- Jet that shoots 10 to 100 µl doses of reagent into a small well. Costly reagent stays in it between runs, so it should hold little.
- Datum: the jet end; distances along the axis, mm.
- It slides through a guide bore of 1.7, from about 4 to 15.
- A bonded collar, bore 1.65, sits from 32.5 to 35.5. A screwed fitting clamps it there, and the jet comes out together with that fitting.
- The fitting's top is at 62.5. Above it, a hose of 1.5 bore pushes on.
- About 1 bar inside. Flushed with water and 70% ethanol.
- 400 a year.

Drawn 316 stainless tube already has the bore and finish I need, so the part is just a straight length, pointed at both ends and passivated. It withstands water, ethanol and most reagents.

The outside is 1.6 mm. That slides in the 1.7 mm guide, leaves a thin glue gap in the collar and grips a 1.5 mm hose. The bore is 0.5 mm, so 70 mm of tube holds only 14 µl. A 1 mm bore would hold 55 µl.

The length leaves 7.5 mm above the fitting for the hose. Each end is coned by 0.35 mm. At the jet that cuts the end face from 1.6 to 0.9 mm across, so less liquid can cling there. At the other end it helps the hose on.

CAD program (build123d, mm):

```python
"""Tip. One tube from the hose to the jet; it comes out with its fitting, through which it runs."""

from build123d import *

TIP_D = 1.6
TIP_BORE = 0.5
TIP_L = 70
TIP_POINT = 0.35


def turned(*outline):
    with BuildPart() as piece:
        with BuildSketch(Plane.XZ):
            Polygon(*outline, align=None)
        revolve(axis=Axis.Z)
    return piece.part


r, point = TIP_D / 2, TIP_D / 2 - TIP_POINT

result = turned((TIP_BORE / 2, 0), (point, 0), (r, TIP_POINT), (r, TIP_L - TIP_POINT), (point, TIP_L), (TIP_BORE / 2, TIP_L))
```
